- One side of a roller conveyor that brings 19 kg cases to a robot; 120 a year.
- Datum: middle of the top edge, on the face toward the rollers; x runs with the cases.
- Forty roller axles, 8 mm thick, from x = 694 back at 36 mm pitch, 18 mm below the top. The 6th, 16th and 31st are 12 mm, with a nut outside and a cable.
- Legs: M8 screws at x = -400 and 645, 82 and 137 mm below the top.
- On top, 23 mm outward: M6 for a stop at x = 748, and for guide clamps at x = -555, -525, 145 and 175.
- Load: 600 N of cases and rollers, plus a person standing on it, 1000 N.
- Motor and sensor cables run along the outside. The rollers' side must stay flat.

Everything that bolts on needs a face, and a channel offers three. I fold one from 3 mm S235, 1520 mm long and 170 mm deep, with both 40 mm flanges outward. The rollers then run against a flat web, the upper flange carries stop and clamps, and the lower one is a tray for the cables.

All holes are cut in the flat by one laser program, so the forty axles keep their pitch without a jig. They get 8.5 mm holes, and the three motor axles 12.5 mm.

The worst place for a person is the upstream end, 360 mm beyond the leg: with the cases that gives about 390 N m. The channel's modulus is some 33,000 mm³, so the stress is near 12 MPa.

Three millimetres would hold only three turns of M6, so the upper flange has countersunk holes for rivet nuts, which sit flush under the clamps. The cut edges are brushed, then the frame is powder coated.

The model, in CadQuery:

```python
"""Far frame. A channel with its flanges outward. The origin is in the web's inner face, at the middle of its upper edge."""

import cadquery as cq

DECK = 800  # top of the robot's base above the floor; the conveyor's height is set from it
CLEAR = {3: 3.4, 4: 4.5, 5: 5.5, 6: 6.6, 8: 9, 10: 11, 12: 13.5, 16: 17.5}
RIVET_NUT, RIVET_SINK = {4: (6, 9, 4.5), 5: (7, 10, 5.5), 6: (9, 12, 6.5), 8: (11, 14, 8)}, 1.2  # hole, length as set, thread; depth of the head
BRACKET_T = 3
INFEED_X = -1560
INFEED_LONG = 1520
INFEED_TOP, INFEED_DEEP, INFEED_FLANGE = DECK + 17, 170, 40
ROLLER_PITCH = 36
ROLLER_COUNT = 40
FIRST_ROLLER = -866
ROLLER_Z = INFEED_TOP - 18
AXLE_D = 8
ZONES = {5: range(0, 10), 15: range(10, 21), 30: range(21, ROLLER_COUNT)}  # each motor roller, and the rollers that it drives: one case, one case and two
MOTOR_AXLE = 12
FAR_RODS = (-2100, -1400)
END_STOP_X = -845
INFEED_LEGS = (-1960, -915)
INFEED_LEG_SCREWS = (680, 735)


def both(size):
    """The two places, size apart, either side of the middle."""
    return -size / 2, size / 2


FLANGE_SCREW = BRACKET_T + INFEED_FLANGE / 2  # out from the web's inner face
ROLLERS = [FIRST_ROLLER - k * ROLLER_PITCH for k in range(ROLLER_COUNT)]
CLAMP_SCREWS = both(30)
END_STOP_SCREW = END_STOP_X + 33


def flange_nuts():
    """In the frame's upper flange, for the end stop and the guides' clamps."""
    places = [END_STOP_SCREW] + [x + dx for x in FAR_RODS for dx in CLAMP_SCREWS]
    return [(x - INFEED_X, FLANGE_SCREW) for x in places]


def at(x, z):
    return x - INFEED_X, z - INFEED_TOP


# The inside radius of the bends is the sheet's thickness
hollow = (
    cq.Workplane("XY")
    .box(INFEED_LONG, INFEED_FLANGE, INFEED_DEEP - 2 * BRACKET_T, centered=(True, False, True))
    .edges("|X and <Y")
    .fillet(BRACKET_T)
    .translate((0, BRACKET_T, -INFEED_DEEP / 2))
)
frame = (
    cq.Workplane("XY")
    .box(INFEED_LONG, INFEED_FLANGE, INFEED_DEEP, centered=(True, False, True))
    .edges("|X and <Y")
    .fillet(2 * BRACKET_T)
    .translate((0, 0, -INFEED_DEEP / 2))
    .cut(hollow)
)

frame = (
    frame.copyWorkplane(cq.Workplane("XZ"))
    .pushPoints([at(x, ROLLER_Z) for x in ROLLERS])
    .hole(AXLE_D + 0.5)
    .copyWorkplane(cq.Workplane("XZ"))
    .pushPoints([at(x, z) for x in INFEED_LEGS for z in INFEED_LEG_SCREWS])
    .hole(CLEAR[8])
    .copyWorkplane(cq.Workplane("XZ"))
    .pushPoints([at(ROLLERS[k], ROLLER_Z) for k in ZONES])
    .hole(MOTOR_AXLE + 0.5)
)

# Countersunk holes for rivet nuts
nut_hole = RIVET_NUT[6][0]
frame = (
    frame.copyWorkplane(cq.Workplane("XY"))
    .pushPoints(flange_nuts())
    .cskHole(nut_hole, nut_hole + 2 * RIVET_SINK, 90, depth=6)
)

result = frame
```
